A boat's motor controller is cooled by a plate screwed under its case. Water runs in open channels in the plate's upper face; this part seals them against the case's flat floor.

From the plate's centre:
- plate: 120 × 300 mm, corners of 6 mm radius
- eight M4 screws at x ±51, y ±18 and ±140
- two U-shaped channels, 10 mm wide. On their middle lines the legs lie at x ±28, from y 136 to a cross-leg at y 50, with bends of 20 mm radius; the other is its mirror image at negative y
- gap between plate and floor when tightened: 1 mm

The heat comes down through the floor above the channels, and should meet the water as directly as possible. Water: salt or fresh, up to 1.5 bar. 300 a year.

Rubber over the channels would keep the heat from the water. The gasket is therefore two rings of cord, one round each U. They leave the channels open at their full 10 mm, so that the water wets the case's floor itself.

Each ring lies in a groove 3.8 mm wide, 2 mm from the channel's edge. The narrowest land to the outside is at the ends of the channels: 150 − 141 = 9 mm, of which 9 − 2 − 3.8 = 3.2 mm remains outside the groove. The screws stand outside the rings, well away from the water.

EPDM suits warm salt water. A flat sheet of it with the plate's outline, cut away over the channels, would be simpler. Sheet of 1.2 mm would have to close to the 1 mm gap, a squeeze of 17%.

The screws can't give that squeeze. Solid rubber thins only by flowing sideways. Even if it slid freely, EPDM of 60 Shore A would take about 0.6 MPa, or 19 kN on the sheet's 31,500 mm²; held by friction between two wide faces, it takes many times that. Eight stainless M4 screws give about 22 kN, and along the sides they stand 122 mm apart, so the seal between them would not be assured.

Cord of 3 mm has room to flow. Squeezed by 25%, to 2.25 mm, it takes about 2 N/mm, or 1.9 kN on two rings of 478 mm. Water at 1.5 bar adds 1.2 kN on the 8,000 mm² inside them: 3.1 kN in all, of the screws' 22. Between two screws along a side, a quarter of this bows the plate and the 10 mm floor apart by about 0.08 mm, taken as beams 60 mm wide; the cord has 0.75 mm to give. It is cut to length and spliced, which needs no mould for 300 boats a year.

Two things are asked of the plate's designer:
- a groove round each channel in the plate's upper face, 3.8 mm wide and 2.25 − 1 = 1.25 mm deep, with its middle 8.9 mm from the channel's middle line. Its outer wall holds the cord against the water's push of 0.15 × 2.25 = 0.3 N/mm. Over the M8 hose threads in the plate's ends, 1.75 mm of metal remains.
- a washer of 12 × 1 mm on each of the eight screws, between plate and floor. The washers set the 1 mm gap, and so the squeeze. The M4 × 20 screws then reach 20 − 14 − 1 = 5 mm into the floor's 6.2 mm threads.

The two rings are alike, so the part is one ring, and each plate takes two. The model shows it unsqueezed in the groove at positive y, with the plate's upper face at z = 0; turned half round about the plate's centre, it fits the other.

The model, in CadQuery:

```python
"""Cold plate gasket: one ring, of which each plate takes two."""

import cadquery as cq

COLD_PLATE = (120, 300, 14)
CHANNEL_X = 28
CHANNEL_TURN = 60
CHANNEL_W = 10
CHANNEL_CORD = 3
CHANNEL_GROOVE = (3.8, 1.25)  # width and depth, in the plate's upper face
GROOVE_LAND = 2  # between the channel's edge and the groove

CHANNEL_R = 20  # bends of the channel's middle line
offset = CHANNEL_W / 2 + GROOVE_LAND + CHANNEL_GROOVE[0] / 2
end = COLD_PLATE[1] / 2 - 14
turn = CHANNEL_TURN - 10
bend_x = CHANNEL_X - CHANNEL_R
bend_y = turn + CHANNEL_R
outer_x = CHANNEL_X + offset
inner_x = CHANNEL_X - offset
cord_z = CHANNEL_CORD / 2 - CHANNEL_GROOVE[1]  # on the floor of its groove

# The middle of the groove round a channel
groove_line = (
    cq.Workplane("XY", origin=(0, 0, cord_z))
    .moveTo(-outer_x, end)
    .lineTo(-outer_x, bend_y)
    .tangentArcPoint((-bend_x, turn - offset), relative=False)
    .lineTo(bend_x, turn - offset)
    .tangentArcPoint((outer_x, bend_y), relative=False)
    .lineTo(outer_x, end)
    .tangentArcPoint((inner_x, end), relative=False)
    .lineTo(inner_x, bend_y)
    .tangentArcPoint((bend_x, turn + offset), relative=False)
    .lineTo(-bend_x, turn + offset)
    .tangentArcPoint((-inner_x, bend_y), relative=False)
    .lineTo(-inner_x, end)
    .tangentArcPoint((-outer_x, end), relative=False)
    .close()
)

# A spliced ring of round cord
gasket = (
    cq.Workplane("XZ", origin=(-outer_x, end, cord_z))
    .circle(CHANNEL_CORD / 2)
    .sweep(groove_line, transition="transformed")
)

result = gasket
```
